To free a pluggable module from its cage, this part must carry a 50 N hand pull from a soft grip to both sides of the housing and lift two sprung cage flaps. From the nose's rear (y, inward), centre line (x) and body underside (z), in mm, the flaps end at y 18.3, just before shoulder edges at x ±8.825, and the housing's sides are at x ±9.175; the side channels run from x 7.67 to 8.35, but behind y 13, under the flaps, their floor is at x 7.77 and their outer side is open, and the nose's front step, to be crossed from y -33.4 to -30.4, is at z 9.6. Return springs, 2.0 in diameter and 8.2 long at rest, start at y -20.4, x ±6.65, z 4.1 and push with up to 5.8 N each; notches from y -20.6 to -8.8, open above z 1.0, must limit the stroke to 1.6; 100,000 are made a year.

One strip can do all of this: a bridge over the nose, two arms, and lugs and cams bent from them. I stamp it in a progressive die from 0.38 mm 420 stainless. It is bent soft, at a radius of 0.57 mm, and then hardened, because the cams rub on the flaps.

The arms have 0.15 mm of play on each face in their channels, but only 0.05 mm over the floor under the cams, so that the flaps can hardly press the cams in. The bridge clears the step by 0.3 mm, so the arms alone guide the slider.

Each cam rises at 40 degrees to the housing's side and curls back in. Its crest rests at y 20.0 and ends the stroke at 18.4, just short of the flap's end. A lug 10.2 mm long under each arm leaves 1.6 mm in the 11.8 mm notch, and its slanted rear corner leads it in. Another lug, bent in from a window, pushes the spring, and its nib enters the coils. Two 2.0 mm holes in each front plate key the grip.

The part in CadQuery (millimetres):

```python
"""Release slider."""

import math
import cadquery as cq

WIDTH = 18.35
HALF = WIDTH / 2
STOP = 48.2  # the face that meets the cage's stop tab
SHOULDER = STOP - 29.6  # QSFP-DD latch shoulders; the cage's flaps end 0.3 before them
STEP_Z = 9.6
STRIP = 0.38
PUNCH_R = 0.2
BEND_R = 1.5 * STRIP  # bent soft, and hardened after
ARM_X, ARM_Z, ARM_HIGH, ARM_TOP = 8.2, 4.1, 2.4, 6.55
BRIDGE, BRIDGE_Z = (-33.3, -30.7), STEP_Z + 0.3  # the bridge clears the step: the arms alone guide the slider
PLATE_Y, PLATE_Z, KEY_HOLE, KEY_HOLES = (-34.0, -28.0), (1.2, 8.2), 2.0, [(-31.2, 3.2), (-31.2, 6.2)]
KEEL_Y, KEEL_Z, KEEL_LEAD = (-19.0, -8.8), 1.2, (0.6, 0.9)  # the stop lug under each arm; its slant leads it into its notch as the shells close
LUG_ROOT, LUG_ANGLE, LUG_LENGTH, LUG_HIGH, LUG_SLIT, ARM_WINDOW_FRONT = -10.2, 40, 1.8, 2.0, 0.5, -17.6  # the lug that pushes each spring
NIB_LENGTH, NIB_HIGH = 0.7, 0.7  # its tip, which enters the coils
CAM_START, CAM_ANGLE, CAM_FALL, CAM_TIP = SHOULDER - 0.3, 40, 55, 0.4
CAM_RAMP = (HALF - ARM_X - (2 * BEND_R + STRIP) * (1 - math.cos(math.radians(CAM_ANGLE)))) / math.sin(math.radians(CAM_ANGLE))


def arm_outline():
    """One side of the slider as (y, z), from the front of the bridge round to its back, up to where the cam starts."""
    low, high, top = ARM_Z - ARM_HIGH / 2, ARM_Z + ARM_HIGH / 2, BRIDGE_Z - BEND_R
    (front, rear), (foot, head) = PLATE_Y, PLATE_Z
    return [(BRIDGE[0], top), (BRIDGE[0], head), (front, head), (front, foot), (rear, foot), (rear, low),
            (KEEL_Y[0], low), (KEEL_Y[0], KEEL_Z), (KEEL_Y[1] - KEEL_LEAD[0], KEEL_Z), (KEEL_Y[1], KEEL_Z + KEEL_LEAD[1]), (KEEL_Y[1], low),
            (CAM_START, low), (CAM_START, high), (KEEL_Y[1] + 4, high), (KEEL_Y[1] + 1, ARM_TOP),
            (rear, ARM_TOP), (rear, head), (BRIDGE[1], head), (BRIDGE[1], top)]


def bent_strip(section, start, heading, thick, radius, moves):
    """Draw a strip on the workplane from the middle of its end, heading in degrees: moves are (straight length, degrees bent to the left after it)."""

    def ahead(at, length):
        x, y, way = at
        return x + length * math.cos(way), y + length * math.sin(way), way

    def around(at, angle):
        x, y, way = at
        r = math.copysign(radius + thick / 2, angle)
        end = way + math.radians(angle)
        return x + r * (math.sin(end) - math.sin(way)), y - r * (math.cos(end) - math.cos(way)), end

    def beside(at, side):
        x, y, way = at
        return x - side * math.sin(way), y + side * math.cos(way)

    def draw(outline, middle, end, side):
        if middle is None:
            return outline.lineTo(*beside(end, side))
        return outline.threePointArc(beside(middle, side), beside(end, side))

    at = (*start, math.radians(heading))
    legs = []  # (start, middle of a bend, end)
    for length, angle in moves:
        if length:
            end = ahead(at, length)
            legs.append((at, None, end))
            at = end
        if angle:
            end = around(at, angle)
            legs.append((at, around(at, angle / 2), end))
            at = end

    # Along the left side, across the end and back along the right side
    outline = section.moveTo(*beside(legs[0][0], thick / 2))
    for _, middle, end in legs:
        outline = draw(outline, middle, end, thick / 2)
    outline = outline.lineTo(*beside(at, -thick / 2))
    for begin, middle, _ in reversed(legs):
        outline = draw(outline, middle, begin, -thick / 2)
    return outline.close()


middle = ARM_X - STRIP / 2
slider = (
    cq.Workplane("YZ", origin=(ARM_X, 0, 0))
    .polyline(arm_outline())
    .close()
    .extrude(-STRIP)
    .edges("|X")
    .filter(lambda e: e.Center().y < CAM_START - 1 and e.Center().z < PLATE_Z[1] + 0.1)
    .fillet(PUNCH_R)
)
openings = (
    cq.Workplane("YZ", origin=(ARM_X, 0, 0))
    .pushPoints(KEY_HOLES)
    .circle(KEY_HOLE / 2)
    .moveTo((LUG_ROOT + ARM_WINDOW_FRONT) / 2, ARM_Z)
    .rect(LUG_ROOT - ARM_WINDOW_FRONT, LUG_HIGH + 2 * LUG_SLIT)
    .extrude(-STRIP)
)
slider = slider.cut(openings)

# Spring lug and its nib, bent in from the window
for length, high in ((LUG_LENGTH, LUG_HIGH), (LUG_LENGTH + NIB_LENGTH, NIB_HIGH)):
    lug = bent_strip(cq.Workplane("XY", origin=(0, 0, ARM_Z)), (middle, LUG_ROOT), -90, STRIP, BEND_R,
                     [(0, -LUG_ANGLE), (length, 0)])
    slider = slider.union(lug.extrude(high / 2, both=True))

# Cam that lifts the cage's flap
cam = bent_strip(cq.Workplane("XY", origin=(0, 0, ARM_Z)), (middle, CAM_START), 90, STRIP, BEND_R,
                 [(0, -CAM_ANGLE), (CAM_RAMP, CAM_ANGLE + CAM_FALL), (CAM_TIP, 0)])
slider = slider.union(cam.extrude(ARM_HIGH / 2, both=True))

# Half of the bridge
bridge = bent_strip(cq.Workplane("XZ", origin=(0, BRIDGE[1], 0)), (middle, BRIDGE_Z - BEND_R), 90, STRIP, BEND_R,
                    [(0, 90), (ARM_X - STRIP - BEND_R, 0)])
slider = slider.union(bridge.extrude(BRIDGE[1] - BRIDGE[0]))

result = slider.mirror("YZ", union=True)
```
